- A straight contact between a cable plug and a soldered lead; in each servo motor one serves as earth and nine stand in the encoder's outlet, six of them wired.
- Datum: the underside of the socket's base, z toward the plug.
- Socket: glass-filled PBT, moulded round the pin; its floor runs from z 2.3 to z 4.0.
- Plug: takes pins of Ø1 and needs them to end at z 8.4.
- Lead: soldered below the floor; nothing may reach lower than z 1.0.
- The nearest pin stands 3 mm away, centre to centre.
- Plugging pushes and pulls the pin along its axis; it must not creep in the warm plastic (about 100 °C).
- In the encoder's outlet 5 V and at most 0.1 A, in the signals far less, so the surface must not tarnish.
- 200,000 pieces a year.

At 200,000 a year turning would waste time and brass, so I head the pin from 1 mm wire. C260 brass upsets without cracking, conducts and solders well; gold plating over nickel keeps the low-current contacts clean. Without the nickel, zinc and copper from the warm brass would work through the gold and tarnish.

A smooth wire could slide in warm plastic. One upset collar, 1.6 mm across and 0.4 mm thick, locks it both ways. It sits at z 3.0 to 3.4, with 0.7 mm of floor under it and 0.6 mm above. The collar needs only about 0.6 mm of extra wire length, an easy upset, and leaves 1.4 mm between neighbouring collars.

From the collar's underside the pin rises 5.4 mm to meet the plug at z 8.4 and drops 2 mm to z 1.0. That leaves 1.3 mm of tail below the floor for the solder. Both ends have a 0.3 mm chamfer: the upper one guides the plug, and with the lower one the pin enters its hole in the mould.

The part in CadQuery (millimetres):

```python
"""Contact pin. Here z = 0 is the collar's underside, which is z 3.0 from the underside of the socket's base."""

import cadquery as cq

PIN_D = 1
PIN_TAIL = 2
PIN_UP = 5.4
PIN_COLLAR = (1.6, 0.4)
PIN_POINT = 0.3


def pin_profile(tail):
    r, collar, t, c = PIN_D / 2, PIN_COLLAR[0] / 2, PIN_COLLAR[1], PIN_POINT
    return [(0, -tail), (r - c, -tail), (r, c - tail), (r, 0), (collar, 0), (collar, t), (r, t), (r, PIN_UP - c), (r - c, PIN_UP), (0, PIN_UP)]


result = (
    cq.Workplane("XZ")
    .polyline(pin_profile(PIN_TAIL))
    .close()
    .revolve(360, (0, 0, 0), (0, 1, 0))
)
```
